A robot's lift works by turning a ball-screw nut of 16 mm lead on a 16 mm shaft, and this part drives the nut from a belt of 3 mm pitch, 6 mm wide. From the nut's lower end face, the belt runs between 1 and 7 mm below; the nut is Ø32 there, with six M4 threads on Ø25, and a thin belt flange is to be held under the part by the same screws. The motor gives 0.32 N m, may run at 5,000 rpm and has a 36-tooth pulley, while the nut must reach 4,050 rpm (3,750 for the lift, and 300 to keep up with the shaft when that turns too) and have at least 0.35 N m; peaks are 0.75 N m. The shaft passes through the middle, and 600 are needed a year.

The tooth count comes first. Speed allows up to 36 × 5,000 / 4,050 = 44.4 teeth, and torque asks for at least 36 × 0.35 / 0.32 = 39.4. Forty-four is the most that speed allows, and so gives the most torque: 0.39 N m at the nut, and 4,950 rpm at the motor.

It is turned from 6061 and hobbed. Aluminium keeps the fast-turning inertia low, and the peak belt pull is only 0.75 / 0.021 = 36 N.

The teeth are 7 mm wide for the 6 mm belt. Above them a Ø37 lip reaches 2.5 mm up round the nut's end and centres the pulley on it. The lip is smaller than the bottom of the tooth grooves, Ø38.9, so the hob runs out over it freely. The bore is 17 mm, half a millimetre clear of the shaft all round. Six 4.5 mm holes take the screws from below, and these clamp the flange too.

The model, in CadQuery:

```python
"""Screw nut pulley, the way up it works. The nut's lower end face is at z = 37."""

import math
import cadquery as cq

CLEAR = {3: 3.4, 4: 4.5, 5: 5.5, 6: 6.6, 8: 9, 10: 11}

BELT_PITCH = 3
PITCH_LINE = 0.38
MODULE, GROOVE_DEPTH, GROOVE_R, GROOVE_FLANK, TOOTH_TIP_R = BELT_PITCH / math.pi, 1.2, 0.8, 14, 0.3  # the 3GT groove: round bottom, leaning flanks, round tips
LIFT_TEETH = (36, 44)
LIFT_Z = (29.5, 36.5)


def tip_diameter(teeth):
    return round(MODULE * teeth - 2 * PITCH_LINE, 2)


NUT_SCREWS = 6
SCREW_NUT_D = 32
SCREW_NUT_CIRCLE = 25
PULLEY_BORE = 17
PULLEY_PILOT = 2.5
SCREW_NUT_Z = LIFT_Z[1] + 0.5
COLLAR_D = 37
CHAMFER = 0.3


def belt_groove(teeth):
    """One groove, on +x: each flank runs from the round bottom into the round tip of a tooth."""
    tip, lean = tip_diameter(teeth) / 2, math.radians(GROOVE_FLANK)
    bottom = cq.Vector(tip - GROOVE_DEPTH + GROOVE_R, 0)
    along = cq.Vector(math.cos(lean), math.sin(lean))
    across = cq.Vector(-math.sin(lean), math.cos(lean))
    beside, reach = bottom + across * (GROOVE_R + TOOTH_TIP_R), tip + 0.01 - TOOTH_TIP_R
    centre = beside + along * (math.sqrt(beside.dot(along) ** 2 + reach ** 2 - beside.Length ** 2) - beside.dot(along))
    outward = centre.normalized()
    foot, shoulder, crest = bottom + across * GROOVE_R, centre - across * TOOTH_TIP_R, centre + outward * TOOTH_TIP_R
    middle = centre + (outward - across).normalized() * TOOTH_TIP_R
    return (
        cq.Workplane("XY", origin=(0, 0, LIFT_Z[0]))
        .moveTo(foot.x, foot.y)
        .lineTo(shoulder.x, shoulder.y)
        .threePointArc((middle.x, middle.y), (crest.x, crest.y))
        .lineTo(tip + 1, crest.y)
        .lineTo(tip + 1, -crest.y)
        .lineTo(crest.x, -crest.y)
        .threePointArc((middle.x, -middle.y), (shoulder.x, -shoulder.y))
        .lineTo(foot.x, -foot.y)
        .threePointArc((tip - GROOVE_DEPTH, 0), (foot.x, foot.y))
        .close()
        .extrude(LIFT_Z[1] - LIFT_Z[0])
    )


teeth = LIFT_TEETH[1]
tip = tip_diameter(teeth) / 2
collar, bore, pilot = COLLAR_D / 2, PULLEY_BORE / 2, SCREW_NUT_D / 2
low, shoulder, top = LIFT_Z[0], LIFT_Z[1], SCREW_NUT_Z + PULLEY_PILOT

# half section as (radius, z): up the outside, down the bore
section = [
    (tip - CHAMFER, low),
    (tip, low + CHAMFER),
    (tip, shoulder - CHAMFER),
    (tip - CHAMFER, shoulder),
    (collar, shoulder),
    (collar, top - CHAMFER),
    (collar - CHAMFER, top),
    (pilot + CHAMFER, top),
    (pilot, top - CHAMFER),
    (pilot, SCREW_NUT_Z),
    (bore + CHAMFER, SCREW_NUT_Z),
    (bore, SCREW_NUT_Z - CHAMFER),
    (bore, low + CHAMFER),
    (bore + CHAMFER, low),
]
body = cq.Workplane("XZ").polyline(section).close().revolve(360, (0, 0, 0), (0, 1, 0))

groove = belt_groove(teeth).val()
grooves = cq.Workplane("XY").newObject(
    [groove.rotate(cq.Vector(0, 0, 0), cq.Vector(0, 0, 1), 360 * k / teeth) for k in range(teeth)]
)

nut_holes = (
    cq.Workplane("XY", origin=(0, 0, low))
    .polarArray(SCREW_NUT_CIRCLE / 2, 0, 360, NUT_SCREWS)
    .circle(CLEAR[4] / 2)
    .extrude(SCREW_NUT_Z - low)
)

result = body.cut(grooves).cut(nut_holes)
```
